- Pivot post on each side of a floodlight's aluminium head, fixed to it for good. 100,000 a year.
- Datum: the flat face of the head's 16 mm round lug, which has an M10 thread at least 14 mm deep.
- A yoke arm's inner face lies 14 mm out. A rubber washer (10.5 mm bore, 18 mm outside, 2 mm thick) goes between post and arm, squeezed to 1.6 mm. It must stay on the post during assembly.
- An 8 mm bush comes in through the arm, to 11 mm from the datum.
- An M6 clamp bolt runs through the bush, and its tip ends 4.5 mm inside the lug. It is undone at every aiming.
- Loads: 45 N sideways, and up to 4 N m of twist either way.
- Outdoors.

The M6 thread is worked daily, so it belongs in steel. At this volume the post is cold headed from C10C like a flange nut with a stud, then pierced, tapped through and black zinc plated.

From the lug's face to the flange it measures 12.4 mm, which leaves 1.6 mm for the squeezed rubber. The flange is 18 mm across, to back the whole washer. An 11 mm ring, 1.2 mm high, stretches the washer's bore and keeps it in place.

An 8.2 mm socket, 4 mm deep from the flange's face, takes the bush with 2.6 mm to spare beneath it, so the bush cannot bottom before the rubber is squeezed.

The M10 stud is 12 mm long. A 13 mm hexagon lets a spanner tighten it to 12 N m, with thread locker, well above the 4 N m that could unscrew it.

The model, in FreeCAD:

```python
"""Spacer. Its stud is screwed into the lug for good, at 12 N m with thread locker; the clamp bolt runs in its steel thread.

Z = 0 is the flange's outer face, and the stud points to -Z: the lug's face, the brief's datum, lies at z = -12.4.
"""

import math

import FreeCAD as App
import Part
from FreeCAD import Vector

BOLT_D = 6
SPACER_AF, SPACER_D, SPACER_HEX_L, SPACER_FLANGE_D, SPACER_FLANGE_T = 13, 15.4, 6.5, 18, 2
SPACER_L, COLLAR_D, STUD_L, HUB_RING_D, HUB_RING_H, SOCKET_D, SOCKET_L = 12.4, 12.8, 12, 11, 1.2, 8.2, 4
M10 = (10, 1.5, 19, 17)

ORIGIN = Vector(0, 0, 0)
DOWN = Vector(0, 0, -1)

corner_r = SPACER_AF / 2 / math.cos(math.pi / 6)
corners = [
    Vector(corner_r * math.cos(i * math.pi / 3), corner_r * math.sin(i * math.pi / 3), -SPACER_HEX_L)
    for i in range(6)
]
hexagon = Part.Face(Part.makePolygon(corners + corners[:1])).extrude(Vector(0, 0, SPACER_HEX_L))

spacer = Part.makeCylinder(SPACER_D / 2, SPACER_HEX_L, ORIGIN, DOWN)
end_edges = [e for e in spacer.Edges if e.BoundBox.ZMax < -SPACER_HEX_L + 0.01]
spacer = spacer.makeChamfer((SPACER_D - COLLAR_D) / 2, end_edges).common(hexagon)

flange = Part.makeCylinder(SPACER_FLANGE_D / 2, SPACER_FLANGE_T, ORIGIN, DOWN)
collar = Part.makeCylinder(COLLAR_D / 2, SPACER_L, ORIGIN, DOWN)

# stud, and the ring that keeps the friction washer
stud = Part.makeCylinder(M10[0] / 2, SPACER_L + STUD_L, ORIGIN, DOWN)
hub_ring = Part.makeCylinder(HUB_RING_D / 2, HUB_RING_H)

spacer = spacer.multiFuse([flange, collar, stud, hub_ring]).removeSplitter()

top = Vector(0, 0, HUB_RING_H)
bore = Part.makeCylinder(BOLT_D / 2, HUB_RING_H + SPACER_L + STUD_L, top, DOWN)
socket = Part.makeCylinder(SOCKET_D / 2, SOCKET_L + HUB_RING_H, top, DOWN)  # takes the pivot bush's end

result = spacer.cut(bore).cut(socket).removeSplitter()
Part.show(result)
```
